On a tracked mower, an upright joins the end of a side sill to the plate that carries the track drive. Positions in mm: x rearward and y outward from the machine's middle, z from the ground.

- The sill, a box 100 wide and 40 high, runs fore and aft and ends at x = 295. Its outer side is at y = 383, and it spans z 277 to 317.
- The drive plate's inner face lies at y = 403. It covers x 215 to 295 and z 100 to 317, and must be backed over that whole height.
- A gusset closes the space at x = 295, and a tank seat lies on top at z = 317.
- Room: x 190 to 295. Nothing may stand inward of y = 383, as the cutting deck moves past at 378.
- Load: 3,000 N upward at the track's middle, y = 487 (half the machine's weight, doubled for a drop).
- Outdoors, wet, with thrown stones.
- 600 a year.

The upright has to fill 20 mm between sill and drive plate and resist bending outward. I use a length of 80 × 20 × 3 box tube in S235, sawn square to 217 mm. It backs the plate from z 100 to 317, and its flat faces meet sill, plate and gusset without any fitting work.

The load acts 94 mm outward of the tube's middle: 3,000 × 94 = 282 N m. The tube's section modulus about its thin axis is about 3,500 mm³, so it would see some 80 MPa even if the drive plate gave no help. S235 yields at 235 MPa.

A solid bar would weigh more than twice as much for strength that isn't needed. S235 welds readily to the frame, and powder coat after welding protects its outside. Powder hardly reaches the bore, which stays mostly bare, so the foot must stay open to drain it. The saw cuts are the only machining: no holes, no notches.

CAD program (FreeCAD, mm):

```python
"""Rear post. The drive plate lies on its whole outer face, at +y.
The origin is the middle of its foot, which is at x = 255, y = 393, z = 100 on the machine."""

import FreeCAD as App
import Part
from FreeCAD import Vector

SILL_TOP = 317
POST_L, POST_W, POST_WALL, POST_LOW = 80, 30, 3, 100
DRIVE_PLATE_T = 10


def rounded_bar(w, h, radius, length):
    bar = Part.makeBox(w, h, length, Vector(-w / 2, -h / 2, 0))
    upright = [e for e in bar.Edges if e.BoundBox.ZLength > length / 2]
    return bar.makeFillet(radius, upright)


def box_section(w, h, wall, length):
    outer = rounded_bar(w, h, wall + 1, length)
    inner = rounded_bar(w - 2 * wall, h - 2 * wall, 1, length)
    return outer.cut(inner)


width = POST_W - DRIVE_PLATE_T

post = box_section(POST_L, width, POST_WALL, SILL_TOP - POST_LOW)

result = post
Part.show(result)
```
